All power and signals enter an industrial arm through one removable panel at the back of its iron base. It closes the window there and carries what sits in it.

Datum: the window's centre.

- Window: 312 × 108 mm, with a 5 mm wide foam seal round it. The flat face reaches 190 mm to each side, 84 mm up and 102 mm down.
- Power connector: flange 140 × 43, cut-out 108 × 35, screws at 130 × 32 mm.
- Signal connector: flange 113 × 43, cut-out 82 × 35, screws at 103 × 32 mm.
- Both are 57 mm over their locking levers, and are fitted from outside.
- Inside: a circuit board of 120 × 84 mm with holes at 108 × 72 mm, an earth lead with a 5 mm ring on a serrated washer, and a mild-steel harness bracket, 8 × 48 mm at its root, at x 0 to 8.
- IP54.
- 150 needed yearly.

Everything has to pass the window, so I divide its width at the bracket: connectors on one side, board on the other. The connectors lie one above the other, 66 mm apart. With 57 mm over the levers that leaves 9 mm between them.

The plate is 360 × 148 mm, which covers the seal and leaves a rim for six M6 screws outside it. It is laser-cut from 6 mm S235, because the bracket is welded on, and is painted after that.

Six millimetres also holds the small threads directly: M4 for the connectors, M3 for the board's spacers and M5 for the earth. An M4 x 10 goes through 5 mm of connector flange and 5 mm into the plate, which is about seven turns, so nobody has to hold nuts behind the panel. These threads go right through, and every screw and spacer in them, the earth's too, must be set in sealant to keep water out. That is the weak spot for IP54. The earth doesn't rely on its thread: the serrated washer under its ring bites through the paint.

CAD program (build123d, mm):

```python
"""Connector plate."""

import math
from typing import NamedTuple
from build123d import *

DRAFT = 1.2
LEAD_IN = 0.5
DRILL_POINT = 140
PITCH = {3: 0.5, 4: 0.7, 5: 0.8, 6: 1.0, 8: 1.25, 10: 1.5, 12: 1.75, 16: 2.0}
TAP_DRILL = {3: 2.5, 4: 3.3, 5: 4.2, 6: 5.0, 8: 6.8, 10: 8.5, 12: 10.2, 16: 14.0}
CLEARANCE = {3: 3.4, 4: 4.5, 5: 5.5, 6: 6.6, 8: 9, 10: 11, 12: 13.5, 16: 17.5}
COUNTERBORE = {5: 10, 6: 11, 8: 15, 10: 18, 12: 20, 16: 26}


def beside(plane, u, v, up=0):
    return Plane(plane.from_local_coords((u, v, up)), plane.x_dir, plane.z_dir)


def corners_of(u, v):
    return [(u, v), (-u, v), (-u, -v), (u, -v)]


def oblong(u0, u1, v0, v1, radius=0):
    return [(u1, v1, radius), (u0, v1, radius), (u0, v0, radius), (u1, v0, radius)]


def slope(height, angle=DRAFT):
    return height * math.tan(math.radians(angle))


def outline(plane, corners):
    """A face from corners (u, v) or (u, v, radius), with the plane's normal."""
    if sum(a[0] * b[1] - b[0] * a[1] for a, b in zip(corners, [*corners[1:], corners[0]])) < 0:
        corners = corners[::-1]
    points, turns = [Vector(*c[:2]) for c in corners], []
    for k, (corner, point) in enumerate(zip(corners, points)):
        radius = corner[2] if len(corner) > 2 else 0
        back, on = (points[k - 1] - point).normalized(), (points[(k + 1) % len(points)] - point).normalized()
        half = math.acos(max(-1, min(1, back.dot(on)))) / 2
        if radius:
            reach = radius / math.tan(half)
            turns.append([point + back * reach, point + (back + on).normalized() * (radius / math.sin(half) - radius), point + on * reach])
        else:
            turns.append([point])
    edges = []
    for turn, following in zip(turns, [*turns[1:], turns[0]]):
        if len(turn) == 3:
            edges.append(Edge.make_three_point_arc(*turn))
        if (turn[-1] - following[0]).length > 1e-6:
            edges.append(Edge.make_line(turn[-1], following[0]))
    return plane * Face(Wire(edges))


def spin(plane, profile, mode=Mode.ADD):
    """Revolves corners (radius, height) about the plane's normal."""
    return revolve(outline(Plane(plane.origin, plane.x_dir, -plane.y_dir), profile), Axis(plane.origin, plane.z_dir), mode=mode)


class Holes(NamedTuple):
    """Like holes in a face: "drill", "tap" or "ream". sunk: (diameter, height) of a counterbore over the face; fine: a fine thread's pitch."""

    name: str
    face: Plane
    spots: list
    d: float
    depth: float
    kind: str = "drill"
    through: bool = False
    sunk: tuple = None
    fine: float = 0

    @property
    def pitch(self):
        return self.fine or PITCH.get(self.d, 0)

    @property
    def drill(self):
        return {"drill": self.d, "tap": self.d - self.fine if self.fine else TAP_DRILL.get(self.d), "ream": self.d - 0.2}[self.kind]

    @property
    def drilled(self):
        """The depth of the drill's full diameter."""
        return self.depth + {"drill": 0, "tap": 2 * self.pitch, "ream": 1}[self.kind]

    def tools(self):
        r, core = self.d / 2, self.drill / 2
        top = [(0, self.sunk[1]), (self.sunk[0] / 2, self.sunk[1]), (self.sunk[0] / 2, 0), (r, 0)] if self.sunk else [(0, LEAD_IN), (r, LEAD_IN)]
        if self.through:
            bottom = [(r, -self.depth - LEAD_IN), (0, -self.depth - LEAD_IN)]
        else:
            bottom = [(r, -self.depth), (core, -self.depth), (core, -self.drilled), (0, -self.drilled - slope(core, 90 - DRILL_POINT / 2))]
        hole = spin(Plane.XY, list(dict.fromkeys(top + bottom)), Mode.PRIVATE)
        return [beside(self.face, *spot).location * hole for spot in self.spots]


class Screws(NamedTuple):
    """A set of ISO 4762 screws; grip: the thickness that they pass through."""

    size: int
    length: int
    grip: float
    spots: list

    def clear(self, name, face, depth=None, sunk=0):
        """Their clearance holes; face: where the heads bear."""
        return Holes(name, face, self.spots, CLEARANCE[self.size], depth or self.grip, through=True, sunk=(COUNTERBORE[self.size], sunk) if sunk else None)

    def tapped(self, name, face, through=0):
        return Holes(name, face, self.spots, self.size, through or self.length - self.grip + math.ceil(max(2, 1.5 * PITCH[self.size])), "tap", bool(through))

    def mirrored(self):
        """The same pattern, seen from the other side."""
        return self._replace(spots=[(u, -v) for u, v in self.spots])

    def places(self, face):
        return [beside(face, *spot).location for spot in self.spots]


def machine(cuts):
    """Takes the machined features out of the piece in hand: first faces and seats, then holes."""
    for holes in (False, True):
        if tools := [tool for cut in cuts if isinstance(cut, Holes) == holes for tool in cut.tools()]:
            add(tools, mode=Mode.SUBTRACT)


EARTH_SCREW = Screws(5, 8, 1.6, [(0, 0)])
PANEL_THICK = 6
PANEL_SCREWS = Screws(6, 16, PANEL_THICK, [(u, v) for u in (-167, 0, 167) for v in (-65, 65)])
PANEL_EDGE = oblong(-180, 180, -74, 74, 8)
CONNECTORS = {"Power": ((-76, -33), 140, 108, 130), "Signal": ((-76, 33), 113, 82, 103)}
PANEL_EARTH = EARTH_SCREW._replace(spots=[(-13, 40)])
CONNECTOR_CUT = 35
CONNECTOR_ROWS = 32
BOARD_AT = (82, 0)
BOARD_HOLES = corners_of(54, 36)


def connector_screws(name):
    (u, v), _, _, spacing = CONNECTORS[name]
    return Screws(4, 10, 5, [(u + du, v + dv) for du, dv in corners_of(spacing / 2, CONNECTOR_ROWS / 2)])


def panel_windows():
    return [oblong(u - cut / 2, u + cut / 2, v - CONNECTOR_CUT / 2, v + CONNECTOR_CUT / 2, 3) for (u, v), _, cut, _ in CONNECTORS.values()]


def panel_threads():
    face = Plane.XY.offset(PANEL_THICK)
    spacers = Holes("spacers", face, [(BOARD_AT[0] + u, BOARD_AT[1] + v) for u, v in BOARD_HOLES], 3, PANEL_THICK, "tap", True)
    return [connector_screws(name).tapped("connector screws", face, PANEL_THICK) for name in CONNECTORS] + [spacers, PANEL_EARTH.tapped("earth screw", face, PANEL_THICK)]


with BuildPart() as plate:
    extrude(outline(Plane.XY, PANEL_EDGE), PANEL_THICK)
    for window in panel_windows():
        extrude(outline(Plane.XY, window), PANEL_THICK, mode=Mode.SUBTRACT)
    machine([PANEL_SCREWS.clear("screws", Plane.XY.offset(PANEL_THICK)), *panel_threads()])

result = plate.part
```
